Right wall of an RF matching box, 300 x 200 mm; 400 yearly. Datum: lower front corner, y back, z up. The floor fills z 0 to 1.9.

These stay behind, wired: 16 mm fuse heads at (16.5,145.5), (36.5,145.5); DC inlet, 13.2x8.5, at (26.5,168.25); D-sub flanges 12.5x53 at (48.5,87.5), 12.5x31 at (48.5,35.5); a D-sub with cap and posts, 9.7x52.5, at (18,50.5).

A plate up to z 86 comes away with the wall. Its jacks have 17.5 mm square flanges at (229.5,55.5), (229.5,30.5).

M3 threads behind: z 192.5 at y 33.5/113.5/163.5/213.5/263.5; y 7.5 at z 101; y 62.5 at z 26/101/176; y 80 at z 26/76/126/176; y 288.5 at z 76/126/176; (120,28.5), (120,73.5), (229.5,76), (287.5,26), (287.5,51). M3 screws rise through the floor at y 33.5/163.5/263.5, 7.5 mm inside.

An interlock plunger presses (66,56). A partition fills y 72.5 to 87.5. Behind it, 17 m³/h of air leaves below z 185; RF stays in.

Fuses, inlet and D-subs must stay wired when this wall is removed, so it carries none of them and has openings that slip over them. It is laser cut from 1.9 mm 5052-H32 aluminium, bent at the foot and left bare for conducting seams.

- The fuse holes are 17 mm, 0.5 mm clear all round. The windows for the two D-sub flanges leave about 2.5 mm at the ends and 3 mm at the sides. The capped socket has 0.4 mm at each side of its cap.
- Two 20.5 mm square windows leave 1.5 mm around the jack flanges, which lie on the plate behind.
- The foot turns 15 mm inward and holds three clinched nuts for the screws from below. It is interrupted from y 72 to 88.5, where the partition stands.
- Air leaves by 256 staggered holes of 4 mm, 3,217 mm² in all, at about 1.5 m/s. They start above the plate, behind the partition, and end 0.5 mm below z 185.

The part in FreeCAD (millimetres):

```python
"""End panel, drawn flat from the brief's datum: x is the brief's y (back), y is its z (up), and z points out of the box from the wall's inner face."""

import math

import FreeCAD as App
import Part
from FreeCAD import Vector

W, H = 300, 200
T = 1.9  # all aluminium sheet, and its inside bend radius
FLANGE = 15
SOCKET_FLANGE = 70
EDGE, WIDE_EDGE = 7.5, 11.5  # screw lines from the case's edges
RELIEF = 2
CORNER = 2
FLANGE_GAP = (72, 88.5)  # lets the partition through
END_FOOT = (16, 283)
PARTITION = 87.5  # its RF side
COLUMN_Z, SHORT_COLUMN_Z = range(26, 177, 50), range(26, 177, 75)
END_Y = (33.5, 113.5, 163.5, 213.5, 263.5)
VENT, VENT_PITCH, VENT_ROW = 4, 12, 6
END_VENTS = (93.5, 92.5, 16, 16)
CLEAR = {2.5: 2.9, 3: 3.4, 4: 4.5, 5: 5.5, 6: 6.6}
CLINCH = {3: (4.2, 6.3, 1.5), 6: (8.7, 11, 4)}  # self-clinching nuts: shank, body, height
INLET = (26.5, 167.5)
INLET_WINDOW = (20.5, 14.5)
FUSES = [(16.5, 145.5), (36.5, 145.5)]
FUSE_HEAD = 16
INTERFACE = (48.5, 87.5)
SIGNAL = (48.5, 35.5)
REMOTE = (18, 50.5)
DSUB = {25: (47.04, 38.4, 41.3), 9: (24.99, 16.4, 19.3)}  # IEC 60807-3: post spacing, lengths of front and rear shell
HV_JACKS = [(229.5, 55.5), (229.5, 30.5)]
HV_WINDOW = 20.5
FILTER_SCREWS = [(120, 73.5), (120, 28.5), (229.5, 76), (287.5, 51), (287.5, 26)]


def seats(xs, ys):
    return [(x, y) for x in xs for y in ys]


SEAMS = {
    "Top cover": seats(END_Y, [H - EDGE]),
    "Rear panel": seats([W - WIDE_EDGE], COLUMN_Z[1:]),
    "Partition": seats([PARTITION - EDGE], COLUMN_Z),
    "Front panel": seats([SOCKET_FLANGE - EDGE], SHORT_COLUMN_Z) + seats([EDGE], SHORT_COLUMN_Z[1:2]),
    "Filter plate": FILTER_SCREWS,
}
BASE_SEAM = END_Y[::2]  # countersunk from below


def sheet(x0, y0, x1, y1, corner):
    """A sheet with its two upper corners rounded."""
    blank = Part.makeBox(x1 - x0, y1 - y0, T, Vector(x0, y0, 0))
    corners = [e for e in blank.Edges
               if abs(e.CenterOfMass.y - y1) < 0.01 and abs(e.CenterOfMass.z - T / 2) < 0.01]
    return blank.makeFillet(corner, corners)


def fold(panel, x0, x1, height):
    """A flange with its reliefs, folded down along the sheet's lower edge."""
    foot = 2 * T + 1
    relief = Part.makeBox(x1 - x0 + 2 * RELIEF, foot, T, Vector(x0 - RELIEF, T, 0))

    def at(inward, down):
        return Vector(x0, T + inward, T - down)

    def bend(radius):
        middle = 2 * T - radius * math.sqrt(0.5)
        return Part.Arc(at(2 * T, 2 * T - radius), at(middle, middle), at(2 * T - radius, 2 * T)).toShape()

    section = Part.Wire([
        *Part.makePolygon([at(2 * T, 0), at(foot, 0), at(foot, T), at(2 * T, T)]).Edges,
        bend(T),
        *Part.makePolygon([at(T, 2 * T), at(T, height), at(0, height), at(0, 2 * T)]).Edges,
        bend(2 * T),
    ])
    flange = Part.Face(section).extrude(Vector(x1 - x0, 0, 0))
    return panel.cut(relief).fuse(flange).removeSplitter()


def pierce(points, d):
    return [Part.makeCylinder(d / 2, 3 * T, Vector(x, y, -T)) for x, y in points]


def window(centre, w, h):
    block = Part.makeBox(w, h, 3 * T, Vector(centre[0] - w / 2, centre[1] - h / 2, -T))
    return block.makeFillet(1, [e for e in block.Edges if e.BoundBox.ZLength > T])


def staggered(x, y, columns, rows):
    return [(x + VENT_PITCH * (i + (j % 2 == 0) / 2), y + j * VENT_ROW) for j in range(rows) for i in range(columns)]


panel = sheet(0, T, W, H, CORNER)
panel = fold(panel, END_FOOT[0], FLANGE_GAP[0], FLANGE)
panel = fold(panel, FLANGE_GAP[1], END_FOOT[1], FLANGE)

openings = pierce([p for row in SEAMS.values() for p in row], CLEAR[3])
for x in BASE_SEAM:
    openings.append(Part.makeCylinder(CLINCH[3][0] / 2, 3 * T, Vector(x, 0, T - EDGE), Vector(0, 1, 0)))
openings += pierce(FUSES, FUSE_HEAD + 1)
openings.append(window(INLET, *INLET_WINDOW))
openings.append(window(REMOTE, 10.5, DSUB[25][0] + 7))
for socket, ways in (INTERFACE, 25), (SIGNAL, 9):
    openings.append(window(socket, 18.5, round(DSUB[ways][0]) + 11))
for jack in HV_JACKS:
    openings.append(window(jack, HV_WINDOW, HV_WINDOW))
openings += pierce(staggered(*END_VENTS), VENT)

result = panel.cut(openings)
Part.show(result)
```
